Each of our kiosk bodies, 2000 x 3000 mm over the walls, needs a flat frame under its base and another on top of its header. Please design the member for the 2000 mm ends. One part should serve both levels; the long sides get members of the same section and meet it at square corners.

Take the wall's outer face as datum. The base channel that stands on the lower frame reaches 46 mm inward. The header under the upper frame, which also carries gable and lifting eyes, reaches 60 mm inward. The doors stand 20 mm proud of the wall, and the upper frame should let rain drip clear of them.

A kiosk weighs 3.1 t and sits on a foundation strip with steel edging. It travels on a load at most 2.5 m wide, and nothing may be undone from outside. We need 480 a year.

The bar has to spread a kiosk's weight, shelter the doors and serve at two levels. Flat bar of S235, 100 x 8 mm, does this with two saw cuts. Its ends are mitred at 45 degrees, so the outer edge is 2100 mm long and the inner one 1900, and four bars close into a frame that fits the 2.5 m load.

The bar lies half outside the wall's face and half inside. The inner 50 mm passes the base channel's flanges by 4 mm and stops 10 mm short of the header's, so there is a ledge for a weld bead at either level. The outer 50 mm reaches 30 mm beyond the doors, and the upper frame drips clear of them.

On the foundation the pressure is low: 3100 x 9.81 N over 10 m x 0.1 m is 30 kPa. There are no bolt holes. The lower frame is welded to the steel edging, which leaves nothing to undo.

The model, in build123d:

```python
"""End flange."""

from build123d import *

WIDTH = 2000
FLANGE_W, FLANGE_T = 100, 8  # flat bar of sole and cornice, astride the wall line
SIDES = (-1, 1)
ON = (Align.CENTER, Align.CENTER, Align.MIN)


def mitre(length):
    """Both ends of a member along x cut at 45 degrees, the length holding on y = 0."""
    for s in SIDES:
        split(bisect_by=Plane((s * length / 2, 0, 0), z_dir=(-s, -1, 0)))


length = WIDTH

with BuildPart() as part:
    Box(length + FLANGE_W, FLANGE_W, FLANGE_T, align=ON)
    mitre(length)

result = part.part
```
